A folding spray boom has to stay where the operator puts it, so each of its hinges needs two friction rings, 400 a year in all. Each ring goes over a 4 mm screw into a round recess 15.5 mm across, and the hinge's cheek closes the recess to a fixed depth of 1.65 mm. One face slides on the cheek as the boom turns through 90°. The boom's weight makes about 0.37 N m, and the pair should hold three times that, 1.1 N m, even when wet with rain or farm chemicals.

The recess depth is fixed, so an elastic ring that is slightly too thick makes its own pressure, and the friction does not depend on how hard the screw is tightened. EPDM stands water and most farm sprays. A flat ring can be die-cut from sheet.

I take 2 mm sheet. Closed to 1.65 mm it is squeezed by 17.5%, which in a firm grade gives roughly 380 N. With a wet friction of 0.3 at a mean radius of 5 mm, two rings hold 2 × 380 × 0.3 × 5 mm = 1.1 N m. Both the force and the friction are to be tested.

Rubber keeps its volume, so the ring must have somewhere to go. At 14 mm outside it spreads to about 15.3 mm and still fits the recess. The 4.2 mm bore slips over the screw.

All this holds for a true 2 mm, and ordinary rubber sheet may be 0.2 mm out. At 1.8 mm the squeeze drops to 8% and the friction to less than half. At 2.2 mm the ring has 308 mm³ of rubber, but the closed recess has room for only 291 mm³ around the screw, so the hinge would not go together. The sheet is therefore gauged before it is cut, and only 1.95 to 2.05 mm is used. The thickest ring then spreads to just under 15.5 mm and barely fits. The thinnest must still press with 370 N to give 1.1 N m, so the grade is chosen by testing rings of 1.95 mm.

The part in CadQuery (millimetres):

```python
"""Friction washer."""

import cadquery as cq

FRICTION_WASHER = (4.2, 14, 2)


def washer(inside, outside, t):
    return cq.Workplane("XY").circle(outside / 2).circle(inside / 2).extrude(t)


result = washer(*FRICTION_WASHER)
```
